We need the wheel that turns a hoist rope from level to vertical at the end of a crane arm.
- Rope: 5 mm steel wire rope, wrapped a quarter turn, pulling 834 N in use and 1,030 N in the proof test. It must bend over at least 20 of its own diameters.
- Rope speed: up to 0.67 m/s, both ways, 60 lifts an hour.
- Runs on two ball bearings, 15 × 32 × 9 mm, on a fixed axle; an 8 mm spacer separates their inner rings.
- Room: 42 mm between the side plates. A fixed rod that keeps the rope in has its near side 55 mm from the axle's centre.
- It should be kind to the rope and need no grease. Dry indoor air.
- 120 a year.

Twenty rope diameters ask for a 100 mm pitch circle. The rope then presses on the groove with 2 × 834 / (100 × 5) = 3.3 MPa, which acetal can carry. It is softer than the wires, runs without grease and turns easily, so the sheave is turned from it.

The groove has a 2.75 mm radius, slightly over the rope's own, and flanks at 20° each side, so a rope that arrives a little askew isn't pinched. The rim is 108 mm across. The groove is 6.5 mm deep, and the rim passes the keeper rod with 1 mm to spare, far too little for a 5 mm rope to slip through.

The width is 26 mm: two 9 mm bearings and an 8 mm rib between them. The rib matches the spacer, so inner and outer rings sit alike. The seats are 0.08 mm under the bearings' size for a press fit in plastic.

The part in CadQuery (millimetres):

```python
"""Sheave."""

from math import cos, radians, sin, tan
import cadquery as cq

PLASTIC_PRESS = 0.08
ROPE_D = 5
SHEAVE_PITCH = 100
SHEAVE_D = 108
SHEAVE_W = 26
GROOVE_R = 2.75
GROOVE_FLANK = 20
SHEAVE_BEARING = (15, 32, 9)  # 6002
SPACER_L = 8
BEVEL = 0.5

seat, rim, half, rib = (SHEAVE_BEARING[1] - PLASTIC_PRESS) / 2, SHEAVE_D / 2, SHEAVE_W / 2, SPACER_L / 2
centre = (SHEAVE_PITCH - ROPE_D) / 2 + GROOVE_R
drop, width = GROOVE_R * sin(radians(GROOVE_FLANK)), GROOVE_R * cos(radians(GROOVE_FLANK))
mouth = width + (rim - centre + drop) * tan(radians(GROOVE_FLANK))

sheave = (
    cq.Workplane("XZ")
    .polyline([(seat, -half), (rim, -half), (rim, half), (seat, half), (seat, rib), (seat - 2, rib), (seat - 2, -rib), (seat, -rib)])
    .close()
    .revolve(360, (0, 0, 0), (0, 1, 0))
)
sheave = sheave.faces("<Z or >Z").edges().chamfer(BEVEL)
sheave = sheave.edges("%CIRCLE").edges(cq.selectors.RadiusNthSelector(0)).chamfer(BEVEL)

groove = (
    cq.Workplane("XZ")
    .moveTo(centre - drop, width)
    .lineTo(rim, mouth)
    .lineTo(rim, -mouth)
    .lineTo(centre - drop, -width)
    .threePointArc((centre - GROOVE_R, 0), (centre - drop, width))
    .close()
    .revolve(360, (0, 0, 0), (0, 1, 0))
)

result = sheave.cut(groove)
```
